The torso of a robot-shaped kiosk is a box 120 mm deep that needs a rear wall framing its service door, and 300 are wanted each year. Measured from the middle of the underside, the surrounding band has corners at (±165, 0), (±204, 106) and (±204, 480), rounded 14, 30 and 50, with a locating tab 12 x 1.2 mm in the middle of each of its six sides; the door stands 17 up, is 416 high and 367 wide, narrows to 302 at its foot over the lowest 95, and must end up centred and flush. A push on the kiosk's head bends the torso with up to 152 N m at the underside, and hands reach through the opening during service.

The wall is mostly opening, so the strips beside the door decide. They are 18 mm wide at the narrowest, beside the notches. Fore and aft bending puts 152 / 0.12 = 1.27 kN into the back, and two strips of 1.2 mm sheet carry it at 1270 / 43.2 = 29 MPa. DC01 of 1.2 mm is enough and keeps the weight down high on the kiosk.

It is a flat laser-cut blank. The opening leaves 1 mm beside and above the door, but its lower slopes close to 0.5 mm at the door's foot, so the door centres itself as it is lowered.

Six notches, 12.2 wide and 1.3 deep, take the band's tabs and set the wall in place for welding. The outer edges and the opening's inner edge are broken 0.3, since hands meet them.

The part in build123d (millimetres):

```python
"""Torso back."""

from math import atan2, degrees
from build123d import *

SKIN = 1.2  # torso and head, which stand high and are kept light
EDGE_BREAK = 0.3  # on the outer panels' cut edges that a hand meets, brushed on by hand while the blank is flat
TAB_W, TAB_PLAY = 12, 0.2  # tabs in notches along the seams, fused with them and ground flush
FOOT_H = 12
BASE_T = 8
BASE_TOP = FOOT_H + BASE_T
COLUMN_H = 722
WAIST = BASE_TOP + COLUMN_H
TORSO_W = 408
TORSO_H = 480
CREASE = 106
TORSO_CORNERS = [(165, 0, 14), (TORSO_W / 2, CREASE, 30), (TORSO_W / 2, TORSO_H, 50)]
DOOR_GAP = 1
TORSO_DOOR_Z = 759
TORSO_DOOR_W = 367
TORSO_DOOR_H = 416
TORSO_DOOR_FOOT, TORSO_DOOR_CUT = 302, 95
DOOR_SLOPE = (TORSO_DOOR_W - TORSO_DOOR_FOOT) / 2 / TORSO_DOOR_CUT
FOOT_PLAY = 0.5  # the opening's slopes close in on the torso door's foot, and centre it as it is lowered


def contour(corners):
    """A face through corners (x, y, radius)."""
    with BuildSketch() as face:
        Polygon(*[corner[:2] for corner in corners], align=None)
        for x, y, radius in corners:
            if radius:
                fillet(face.vertices().sort_by_distance((x, y, 0))[0], radius)
    return face.sketch


def beside(before, at, after, by):
    """Where the corner lands when both its edges move to their left."""
    first, second = [(Vector(b[:2]) - Vector(a[:2])).normalized().rotate(Axis.Z, 90) for a, b in ((before, at), (at, after))]
    moved = Vector(at[:2]) + (first + second) * (by / (1 + first.dot(second)))
    return moved.X, moved.Y


def ring(half, inset=0):
    """All corners of a symmetric outline, given its right half from the bottom up."""
    whole = half + [(-x, y, r) for x, y, r in reversed(half)]
    return [(*beside(whole[k - 1], c, whole[(k + 1) % len(whole)], inset), max(c[2] - inset, 2) if c[2] and inset else c[2]) for k, c in enumerate(whole)]


def outline(half, inset=0):
    return contour(ring(half, inset))


def sides(corners, along=0.5):
    """A place on each side of an outline, with x along the side and y inward."""
    ends = [(Vector(a[:2]), Vector(b[:2])) for a, b in zip(corners, corners[1:] + corners[:1])]
    return [Pos(a + (b - a) * along) * Rot(0, 0, degrees(atan2((b - a).Y, (b - a).X))) for a, b in ends]


def tabs(places, t, play=0):
    """The sections of a wall's tabs or, with play, the notches for them."""
    with BuildSketch() as face:
        with Locations(*[place * Pos(0, t / 2) for place in places]):
            Rectangle(TAB_W + play, t + play)
    return face.sketch


def break_edges(edges, size):
    """A size of 0 leaves the blank as the laser cuts it."""
    if size:
        chamfer(edges, size)


def torso_opening():
    side = TORSO_DOOR_W / 2 + DOOR_GAP
    foot = TORSO_DOOR_FOOT / 2 + FOOT_PLAY - DOOR_GAP * DOOR_SLOPE
    return outline([(foot, 0, 1), (side, TORSO_DOOR_CUT, 1), (side, TORSO_DOOR_H + DOOR_GAP, 1)])


edge = EDGE_BREAK

with BuildPart() as back:
    extrude(outline(TORSO_CORNERS), -SKIN)
    extrude(Pos(0, TORSO_DOOR_Z - WAIST) * torso_opening(), -SKIN, mode=Mode.SUBTRACT)
    inside, outside = back.faces().filter_by(Axis.Z).sort_by(Axis.Z)
    break_edges(outside.edges() + inside.inner_wires().edges(), edge)
    extrude(tabs(sides(ring(TORSO_CORNERS)), SKIN, TAB_PLAY), -SKIN, mode=Mode.SUBTRACT)

result = back.part
```
